Four motor wires, 1.8 mm thick and side by side at 3.6 mm pitch, leave a servo motor's aluminium frame through its flat top, and this part leads them out and holds the rubber that seals them. The frame's window is 7.2 mm along the motor and 16.2 mm across, with 1.7 mm corners, in a wall 2.5 mm thick at the middle; the flat is 38 mm wide, ends 8 mm behind the window's centre, and has 20 mm of free height. The rubber is a 7.4 x 16.4 mm block, 5 mm deep, with a sealing lip 0.45 mm proud all round, 1 mm above its lower end, and three nubs 6 mm apart that catch toward the motor's front, and after the outlet is glued tight to the frame round its foot and the rubber is fitted, epoxy is cast into the frame under vacuum and rises through the window as far as the rubber; 20,000 a year.

Epoxy that rises through the window anyway can do the fastening. The passage is 5 x 14 mm in the neck and widens above by 0.8 mm on every side. The resin flows over that ledge, sets, and forms a rivet head that holds the outlet down, with no screws in a 2.5 mm wall.

The neck drops 2.2 mm into the window with 0.1 mm of play on each side, so it does not reach into the winding's space. Above it a foot, 8.4 x 17.4 mm and 2 mm high, carries a block of 10 x 19 mm, whose top lies 13 mm above the frame and which has 1.3 mm walls round the pocket for the rubber. A chamfer leads the rubber in, and three windows in front, 1.8 x 2 mm, catch its nubs. One slide in the mould forms all three. Glass-filled PBT of V0 grade insulates, stands the warm frame and suits moulding at this volume.

CAD program (CadQuery, mm):

```python
"""Power outlet."""

import math
import cadquery as cq

outlet_size = (10, 19)
outlet_h = 13
outlet_foot = (8.4, 17.4)
outlet_foot_h = 2
outlet_window, outlet_window_r, outlet_neck_h, outlet_passage, outlet_wall, outlet_draft = (7.2, 16.2), 1.7, 2.2, (5, 14), 1.3, 0.6
latch_size, latch_pitch, latch_z, outlet_seam_z, side_seam_x = (1.8, 2), 6, 10.6, 8.6, -3.2
seal_h = 5
rivet_z, rivet_ledge = 3.5, 0.8  # the stator's resin rises through the neck and spreads over this ledge
seal_size = (outlet_size[0] - 2 * outlet_wall, outlet_size[1] - 2 * outlet_wall)


def rounded_block(size, radius, z, height, taper=0):
    """A block with rounded corners, drawn at z and extruded up or down from there."""
    profile = cq.Sketch().rect(*size).vertices().fillet(radius)
    return cq.Workplane("XY", origin=(0, 0, z)).placeSketch(profile).extrude(height, taper=taper)


def outlet_latches():
    """Three windows for the seal's nubs and the shallow groove under them, all formed by one slide."""
    groove = cq.Workplane("XY", origin=(-outlet_size[0] / 2, 0, outlet_seam_z)).box(0.7, outlet_size[1] - 3, 0.6)
    return (
        cq.Workplane("YZ", origin=(-outlet_size[0] / 2, 0, 0))
        .pushPoints([(k * latch_pitch, latch_z) for k in (-1, 0, 1)])
        .rect(*latch_size)
        .extrude(outlet_wall + 0.2)
        .union(groove)
    )


def lead_passage(depth=outlet_neck_h):
    """Narrow in the neck, from that depth under the frame's face, and wider above the ledge."""
    neck = rounded_block(outlet_passage, 1, rivet_z, -rivet_z - depth, -outlet_draft)
    upper_size = [size + 2 * rivet_ledge for size in outlet_passage]
    return neck.union(rounded_block(upper_size, 1, rivet_z, outlet_h - seal_h - rivet_z, -outlet_draft))


def make_power_outlet():
    """X runs along the motor, Z up from the frame."""
    body = rounded_block(outlet_size, 0.8, outlet_foot_h, outlet_h - outlet_foot_h, outlet_draft)
    foot = rounded_block(outlet_foot, 0.8, outlet_foot_h, -outlet_foot_h, 1)
    neck = rounded_block((outlet_window[0] - 0.2, outlet_window[1] - 0.2), outlet_window_r, 0, -outlet_neck_h)
    seal_seat = rounded_block(seal_size, 0.6, outlet_h, -seal_h, outlet_draft)
    lead_in = rounded_block([size + 0.6 for size in seal_size], 0.9, outlet_h, -0.7, 30)
    seams = (  # the seams down both sides
        cq.Workplane("XY", origin=(0, 0, outlet_foot_h))
        .pushPoints([(side_seam_x, side * outlet_size[1] / 2) for side in (1, -1)])
        .polygon(4, 0.5 * math.sqrt(2))
        .extrude(outlet_h)
    )
    return (
        body.union(foot)
        .union(neck)
        .cut(seal_seat)
        .cut(lead_in)
        .cut(seams)
        .cut(lead_passage())
        .cut(outlet_latches())
    )


result = make_power_outlet()
```
